- Job: close the spanner gap round a robot arm's coupling against dust and splashes, and press a loose plastic slide ring against the flange beside it.
- Datum: the shoulder on the slide ring's foot, 0 mm.
- The ring's seat is 148.4 mm in diameter and runs from 0 to 7.7 mm.
- The housing's shoulder faces it at 8.2 mm. The housing beyond is 151 mm across.
- The band stays with ring and housing while the flange turns.
- It must push the ring toward the flange lightly and evenly, without jamming.
- Fitters park it on the 151 mm housing, then slide it over the ring by hand. It comes off again for each repair.
- It may stand up to 2 mm proud of the housing.
- Allow a tolerance of 0.7 mm on the moulded diameter.
- Needed: 15,000 a year.

The band has to grip its seat and push sideways, and these two must not disturb each other. It is compression moulded in NBR, with a bore of 146.6 mm. That is 1.8 mm under the seat, so it stays tight when the 0.7 mm tolerance goes against it. Parking it on the housing stretches it 3 %.

The body is 7.9 mm wide in the 8.2 mm groove, so the shoulder doesn't clamp it. Only a 0.9 mm lip reaches the shoulder. It is moulded 0.5 mm too long and bends back, which gives the light push on the slide ring. A slit behind the lip leaves it a hinge near the outside.

As moulded the band is 2.5 mm thick radially. Stretched on its seat, it stands about 1.2 mm proud of the housing. A small bevel breaks its outer edge beside the ring's foot.

CAD program (CadQuery, mm):

```python
"""Large sealing band. z = 0 is the joint's output face; the shoulder on the slide ring's foot lies at z = 6.8."""

import cadquery as cq

STRETCH = 1.8  # a rubber band is moulded so much under the diameter of its seat; its tolerance is 0.7 (ISO 3302-1 M2)
NOSE, RING_FOOT, RING_SEAT = 2.5, 1.8, 1.2  # seat of the slide ring, its sealing foot, and the band's seat over the nose
BAND_PLAY, LIP_BEND, LIP_T, LIP_SLIT = 0.3, 0.5, 0.9, 0.5  # the band's body stands clear of the shoulder, and only its lip is bent back

r = 75.5
plate, gap = 5, 7.5
mouth = plate + gap  # the housing begins behind the spanner gap
nose_r = r - 2.5


def band_section(seat_r, r1, z0, z1):
    """As moulded, before it is stretched on its seat. The lip bends, so that the shoulder doesn't squeeze the stretch out of the band."""
    r0 = seat_r - STRETCH / 2
    root, tip, hinge = z1 - BAND_PLAY, z1 + LIP_BEND, r1 - LIP_T
    return [
        (r0, z0),
        (r1 - 0.4, z0),
        (r1, z0 + 0.6),
        (r1, root),
        (r0, tip),
        (r0, tip - LIP_T),
        (hinge, root - LIP_T),
        (hinge, root - LIP_T - LIP_SLIT),
        (r0, root - LIP_T - LIP_SLIT - 0.3),
    ]


result = (
    cq.Workplane("XZ")
    .polyline(band_section(nose_r + RING_SEAT, r + 0.3, plate + RING_FOOT, mouth + NOSE))
    .close()
    .revolve(360, (0, 0, 0), (0, 1, 0))
)
```
